The first arbor of a hand-cranked generator carries the large gear and takes a removable crank at its front end. One per machine, 200 a year.

Stations run backwards from the front bar's inner face:
- Front bar 8 mm thick, reamed 10; back bar's inner face at 89.5, also 8 thick, reamed 6. Both are brass and oiled.
- Gear: bore 10, hub from 0.2 to 14, with a 2.5 mm cross pin at 11.
- End float 0.2 at each end.
- Crank: M6 male thread reaching 9 mm, with a 9.5 mm shoulder that beds on this piece at -7.8. Forward cranking tightens it.
- Nothing may stand out beyond the bars' outer faces.
- Behind the gear, other parts leave a radius of 8.5 mm free.
- Worst load: 50 N on the handle, 57.7 mm in front of the crank's shoulder and at 47.5 mm radius.
- About 120 turns a minute.

The front end does three jobs: bearing, gear seat and socket for the crank. I run one diameter, 9.96 mm, from the front face to station 14, so the gear slides on from the front and its hub acts as the thrust shoulder there. The 0.04 mm of play comes off the steel, which lets the bars be reamed to size.

Behind the gear the body grows to 12 mm. That gives the hub a shoulder, and a second one 0.2 mm short of the back bar; 2.5 mm of room remains. The rear journal is 5.96.

The M6 thread is 10.5 deep for a 9 mm stud, so the crank's shoulder beds first, and the drilled hole ends well before the pin. At the front bearing a 50 N push bends the threaded section by 50 x 65.5 = 3,275 N mm, about 39 MPa. At the pin hole some 2,870 N mm remain on a section modulus of 56 mm³: 51 MPa before the notch, still little for steel.

Free-cutting steel suits the turning, from both ends in a collet. Nickel keeps rust off.

CAD program (CadQuery, mm):

```python
"""Crank arbor."""

import cadquery as cq

CASE_W = 130
WALL = 12
INNER_Y = CASE_W / 2 - WALL
PITCH = {2.5: 0.45, 3: 0.5, 4: 0.7, 5: 0.8, 6: 1}
PLAY, FLOAT = 0.04, 0.2  # taken off a shaft's diameter; end float at each shoulder
SHIM_T = 0.5  # room between frame and front wall, filled by a shim ring that is stuck on the bar
STUD_D = 6
STUD_TAP = 10.5
BAR_T = 8
FRAME_Y, FRONT_Y = INNER_Y - BAR_T, SHIM_T + BAR_T - INNER_Y  # inner faces of the back and the front bar
JOURNAL_D, CRANK_SEAT_D, CRANK_ARBOR_D = 6, 10, 12
HUB_L = 6
PIN_D = 2.5
SPAN = FRAME_Y - FRONT_Y
GEAR_END = 14
GEAR_PIN = GEAR_END - HUB_L / 2


def tapped(piece, d, deep):
    """A blind thread, up from the lower end."""
    piece = piece.faces("<Z").workplane(origin=(0, 0, 0)).hole(d, deep)
    return piece.faces("<Z").workplane(origin=(0, 0, 0)).hole(d - PITCH[d], deep + 3 * PITCH[d])


def cross_hole(piece, d, z):
    pin = cq.Workplane("YZ", origin=(0, 0, z)).circle(d / 2).extrude(CRANK_ARBOR_D, both=True)
    return piece.cut(pin)


def crank_arbor_blank():
    back, ends = SPAN - FLOAT, BAR_T - FLOAT
    return (
        cq.Workplane("XY", origin=(0, 0, -ends))
        .circle((CRANK_SEAT_D - PLAY) / 2)
        .extrude(ends + GEAR_END)
        .faces(">Z")
        .workplane(origin=(0, 0, 0))
        .circle(CRANK_ARBOR_D / 2)
        .extrude(back - GEAR_END)
        .faces(">Z")
        .workplane(origin=(0, 0, 0))
        .circle((JOURNAL_D - PLAY) / 2)
        .extrude(SPAN + ends - back)
        .faces("<Z or >Z")
        .edges()
        .chamfer(0.4)
    )


arbor = crank_arbor_blank()
arbor = tapped(arbor, STUD_D, STUD_TAP)
arbor = cross_hole(arbor, PIN_D, GEAR_PIN)

result = arbor
```
